- Hollow shaft of a robot joint's motor: 3,030 rpm, 2.1 N m at peak. 150 a year.
- Heights are from the motor's datum plane, plus to the rear.
- Ball bearings 25 × 37 × 7: front from −24.5 to −17.5, rear from 24 to 31.
- Magnet rotor, bore 32, from −10.5 to 8.5, bonded; it goes on from the rear.
- Wave generator, bore 22, from −53.3 to −38, pressed on from the front.
- Lip seal for a 21 mm track, from −58 to −54, against grease.
- A 15.8 mm wire tube passes through and turns independently. Its bearing, 15 × 21 × 4, sits inside the shaft from 32.9 to 36.9.
- Encoder ring, bore 24, from 33.4 to 36.9, bonded.
- Two brake discs between 16.6 and 21.6, bore 28.3 with flats 26.3 apart. They take 1.57 N m.
- Their spring, 32.5 × 39, stands on the rotor from 8.5 to 16.6, and the shaft centres its front end. It pushes with 160 N on a 1.4 mm retaining ring, groove Ø26.6, rear edge at 23.

Everything slides on from one end or the other, so the diameters step up towards the rotor. From the front they are 21 for the seal, 22.04 for the generator, 24.6 free and 25.01 for the bearing. The generator therefore passes over the seal's track unscratched and grips with 0.04 mm of interference.

A Ø35 collar stops the rotor, whose seat is Ø31.96 to leave a bond line. Behind it a Ø28 hub carries two milled flats, 26 apart, which drive the brake discs without keys. Its rear end, and a short Ø28 length in front of the collar, are the bearings' shoulders.

The 18 mm bore leaves 1.1 mm round the wire tube and opens to 20.99 for the tube's bearing. That leaves walls of only 1.5 mm at both ends. Torsion is under 2 MPa at the generator's seat, so 42CrMo4 is chosen for seats that stand pressing and a rubbing lip. The lip rubs at 3.3 m/s and needs a track of 45 HRC at least, so the shaft is turned and milled, hardened and tempered to 45–50 HRC, and then ground on its seats.

The part in CadQuery (millimetres):

```python
"""Large motor shaft."""

import cadquery as cq

BEARING_PRESS = 0.005  # on the radius of a k5 bearing seat
PRESS_STRAIN = 0.002  # interference of a hub that carries torque, as a share of its bore
BOND = 0.02  # on the radius of a bonded seat
LEAD = 0.5  # lead-in chamfer

# Z is the shaft's axis and points to the rear; its zero is the motor's datum plane.
# strain wave reducer
gear_face = -54
# its seals: the lip seal by bore, outside and width
shaft_seal = (21, 29, 4)
# motor
stack = (-10, 8)
# shaft
bore_r = 9
nose_r = 11
nose_end = -38
hub_r = 14
core_r = 16
bearing = (25, 37, 7)
front_bearing = -24.5
rear_bearing = 24
tube_bearing = (15, 21, 4)
# brake
flat = 13
circlip = (26.6, 32, 1.4)

CIRCLIP_LAND = 1
SPRING_PILOT = 4
WAVE_SPRING = 1
ENCODER_RING = 3.5


def outline(*corners):
    """Corners (r, z) of a turned section; a third number chamfers that corner."""
    points = []
    for k, corner in enumerate(corners):
        here = cq.Vector(*corner[:2])
        if len(corner) == 2:
            points.append(corner)
            continue
        for other in (corners[k - 1], corners[(k + 1) % len(corners)]):
            cut = here + (cq.Vector(*other[:2]) - here).normalized() * corner[2]
            points.append((cut.x, cut.y))
    return points


def pressed(r):
    """The radius of a ground seat for a hub of bore r."""
    return r + round(r * PRESS_STRAIN * 200) / 200


cover_top = rear_bearing + bearing[2] + WAVE_SPRING + 1
encoder_level = cover_top + 0.4  # underside of the motor's magnet ring
seal_floor = gear_face - shaft_seal[2]
shaft_end = encoder_level + ENCODER_RING
tube_bearing_level = shaft_end - tube_bearing[2]
motor_ring_bore = bearing[0] / 2 - 0.5
core_end = stack[1] + SPRING_PILOT

seat, width, track = bearing[0] / 2 + BEARING_PRESS, bearing[2], shaft_seal[0] / 2
nose, generator, rotor = seal_floor + 0.4, gear_face + 0.7, stack[0] - 0.5
free, ring_seat, bore_seat = bearing[0] / 2 - 0.2, motor_ring_bore - BOND, tube_bearing[1] / 2 - BEARING_PRESS

shaft_outline = outline(
    (bore_r, nose), (track, nose, LEAD), (track, generator - LEAD),
    (pressed(nose_r), generator), (pressed(nose_r), nose_end), (free, nose_end),
    (free, front_bearing - LEAD), (seat, front_bearing), (seat, front_bearing + width),
    (hub_r, front_bearing + width), (hub_r, rotor - 2.5),
    (core_r + 1.5, rotor - 2.5), (core_r + 1.5, rotor), (core_r - BOND, rotor),
    (core_r - BOND, core_end, LEAD), (hub_r, core_end),
    (hub_r, rear_bearing, 0.3), (seat, rear_bearing), (seat, rear_bearing + width),
    (seat - 0.2, rear_bearing + width + LEAD),
    (seat - 0.2, encoder_level), (ring_seat, encoder_level),
    (ring_seat, shaft_end, 0.3), (bore_seat, shaft_end, 0.3),
    (bore_seat, tube_bearing_level), (bore_r, tube_bearing_level),
)
shaft = cq.Workplane("XZ").polyline(shaft_outline).close().revolve(360, (0, 0, 0), (0, 1, 0))

# The land behind the circlip is short, and the spring shears it with 3 MPa only.
high = rear_bearing - CIRCLIP_LAND
low = high - circlip[2] - 0.1
circlip_groove = (
    cq.Workplane("XY", origin=(0, 0, low))
    .circle(hub_r + 1)
    .circle(circlip[0] / 2)
    .extrude(high - low)
)

# two flats drive the friction discs
flats = (
    cq.Workplane("XY", origin=(0, 0, core_end))
    .polarArray(flat + hub_r / 2, 0, 360, 2)
    .rect(hub_r, 2 * hub_r)
    .extrude(rear_bearing - core_end)
)

result = shaft.cut(circlip_groove).cut(flats)
```
